This is the moving half of a robot arm's elbow: it joins the servo's two output discs to the forearm.

Datum: the hinge axis, midway between the discs; mm.

- Discs: outer faces 53 apart, each 28 across with a centre boss 10 across and 2 high. Eight M2.5 threads on a 22 circle, 3 deep. Only one disc is driven.
- Servo case between them: 40 wide; it ends 13 from the axis on one side and 52 on the other, the tail.
- Swing: the forearm's direction moves from 65° to 240°, counted from the tail.
- Forearm: a flat base with four M3 threads, 18 apart across the axis and 28 along it.
- Stall torque 8.4 N m.
- The servo is already built in when this goes on.
- Keep the arm short. One a year.

Taking both discs keeps the forearm's side loads off a single bearing, so this is a U, bent from 2 mm 5052 sheet with 53.2 between its cheeks.

The bosses span 57, so a stiff U with closed holes could never pass over them. Each cheek therefore has an open slot, 10.2 wide, that slides over the boss and seats on it. Five of the eight disc threads remain usable. At stall each screw on the driven side takes about 8400 / (5 x 11) = 153 N, or 31 MPa on the sheet.

The swing sets the length. With the base's outside 32 from the axis and the bracket 30 wide, its inner corner passes the case's side by about 0.9 at 65°. Anything much shorter would touch. Each cheek also has a 17 x 5 window.

The part in build123d (millimetres):

```python
"""Forearm hinge bracket. The base's outside lies on z = 0, and the hinge axis runs along y at z = 32."""

import math
from collections import namedtuple
from build123d import *

CLEAR = {2: 2.3, 2.5: 2.8, 3: 3.4, 3.5: 3.8, 4: 4.5, 6: 6.6}
Servo = namedtuple("Servo", "width nose tail depth tabs rows edge end horn boss pcd holes screw")
LARGE = Servo(40, 13, 52, 46, 39, (-8, 14, 36), 2.7, 11, 28, 10, 22, 8, 2.5)  # Dynamixel MX-106: tab holes at 22 pitch, 34.6 across
HORN_GAP = 0.5
HORN_T = 3
HORN_SCREW = {22: 2.5, 16: 2}  # by the horn's hole circle
THICK = 2
FORK_PLAY = 0.2  # a bent U is this much wider than what slides into it
HINGE_HOLES = (18, 28)
HINGE_H, HINGE_W, HINGE_PAST, HINGE_SLOT_L, HINGE_SLOT_W, HINGE_SLOT_Z = 32, 30, 4, 17, 5, 12
UP = (Align.CENTER, Align.MIN)
SIDES = (-1, 1)


def grid(a, b):
    return [(i * a / 2, j * b / 2) for i in SIDES for j in SIDES]


def polar(r, angle):
    return (r * math.cos(math.radians(angle)), r * math.sin(math.radians(angle)))


def channel_section(span, t, height):
    """Sheet bent to a U: the base's outside lies on z = 0, and the cheeks stand span apart along y."""
    with BuildSketch(Plane.YZ) as section:
        with Locations((0, height)):
            RectangleRounded(span + 2 * t, 2 * height, 2 * t)
            RectangleRounded(span, 2 * (height - t), t, mode=Mode.SUBTRACT)
            Rectangle(2 * span, height, align=UP, mode=Mode.SUBTRACT)
    return section.sketch


def horn_z(servo):
    return servo.depth / 2 + HORN_GAP + HORN_T


def fork_holes(servo):
    """The horn's holes on the half toward the bracket's base, which a forked cheek takes."""
    return [polar(servo.pcd / 2, 360 * k / servo.holes - 90) for k in range(servo.holes // 2 + 1)]


def forked_cheek(servo, axis, width, past, window):
    """A cheek that takes half of a horn, and seats on its boss."""
    with BuildSketch(Plane.XZ) as cheek:
        Rectangle(width, axis + past, align=UP)
        fillet(cheek.vertices().group_by(Axis.Y)[-1], past - 1)
        with Locations((0, axis + past)):
            SlotCenterToCenter(2 * past, servo.boss + FORK_PLAY, rotation=90, mode=Mode.SUBTRACT)
        with Locations(*[(y, axis - x) for x, y in fork_holes(servo)]):
            Circle(CLEAR[HORN_SCREW[servo.pcd]] / 2, mode=Mode.SUBTRACT)
        with Locations((0, window[2])):
            RectangleRounded(window[0], window[1], 1.5, mode=Mode.SUBTRACT)
    return cheek.sketch


servo = LARGE
hole_d = CLEAR[3]

cheek = forked_cheek(servo, HINGE_H, HINGE_W, HINGE_PAST, (HINGE_SLOT_L, HINGE_SLOT_W, HINGE_SLOT_Z))
with BuildPart() as bracket:
    extrude(channel_section(2 * horn_z(servo) + FORK_PLAY, THICK, HINGE_H + HINGE_PAST), amount=HINGE_W / 2, both=True)
    extrude(cheek, amount=servo.depth, both=True, mode=Mode.INTERSECT)
    with Locations(*grid(*HINGE_HOLES)):
        Hole(hole_d / 2)

result = bracket.part
```
